Two circuit directories sit on the inside of a panelboard's steel door, one above the other. Each needs a guide along both upright edges, which makes four guides a panel and 12,000 a year.

- Each directory is a card 120 mm wide, 172 mm high and 0.5 mm thick, under a clear cover of the same size and thickness.
- Both lie flat on the door's back face. The electrician slides them in from above and takes them out to write on them.
- A separate stop carries them at the bottom, so the guides only keep them against the door.
- Take the card's upright edge and the door's back face as datums. Outside the edge 20 mm is free; behind the door 24 mm is free.
- The door is painted after the guides are on it, and the card must still slide.
- Little of the writing should be hidden.

Card and cover are 1 mm thick together, and the guide's lip is raised 1.6 mm off the door. With two coats of 0.08 mm, that leaves 0.44 mm under the lip and 0.28 mm beside each edge for sliding. The fit is still to be tested on a painted door.

A lip at 1.2 mm would clear the cover under its flat, by 0.04 mm once painted, but not at its bend. At the card's edge the bend would come down to 1.07 mm off the door, and with both coats on, the cover would be about 0.35 mm too wide for its two guides and bind.

The stop at the bottom is 1.2 mm thick. A cover lifted against the higher lip would catch on it by only 0.26 mm, so the stop's designer is asked to make it 1.6 mm thick too.

The lip covers 6 mm of the card's edge, which leaves 120 - 12 = 108 mm of its width in view. A 45° step joins it to a 9 mm foot, which is spot welded to the door. The whole section reaches 10.6 mm outside the card, about half of the room there.

The guide is 158 mm long and leaves 7 mm of the card uncovered at each end. Its section is the same from end to end, so one part, turned round, serves the left and the right edge.

It carries nothing but the card's own spring, so 0.6 mm steel is enough. At 12,000 a year a small progressive die forms the step and parts the guides from strip.

CAD program (OpenSCAD, mm):

```openscad
// Card guide.

$fn = 96;

GUIDE_L = 158;
GUIDE_T = 0.6;
GUIDE_FOOT = 9;
GUIDE_LIP = 6;
GUIDE_RISE = 1.6;  // clears the cover's edge at the lip's bend, with the paint on

bend = 45;
inner_r = GUIDE_T;
outer_r = inner_r + GUIDE_T;
setback = (inner_r + GUIDE_T / 2) * tan(bend / 2);

// Points of an arc from angle a to angle b
function arc(centre, r, a, b) =
    let (steps = ceil($fn * abs(b - a) / 360))
    [for (i = [0:steps])
        let (angle = a + (b - a) * i / steps)
        centre + r * [cos(angle), sin(angle)]];

// The section of the bent sheet: foot, slope and lip
module card_guide_section() {
    foot_bend = [-GUIDE_RISE - setback, outer_r];
    lip_bend = [setback, GUIDE_RISE - inner_r];

    polygon(concat(
        // underside
        [[-GUIDE_FOOT - GUIDE_RISE, 0]],
        arc(foot_bend, outer_r, -90, -90 + bend),
        arc(lip_bend, inner_r, 90 + bend, 90),
        [[GUIDE_LIP, GUIDE_RISE]],
        // top side
        [[GUIDE_LIP, GUIDE_RISE + GUIDE_T]],
        arc(lip_bend, outer_r, 90, 90 + bend),
        arc(foot_bend, inner_r, -90 + bend, -90),
        [[-GUIDE_FOOT - GUIDE_RISE, GUIDE_T]]
    ));
}

module guide() {
    linear_extrude(height = GUIDE_L, center = true)
        card_guide_section();
}

guide();
```
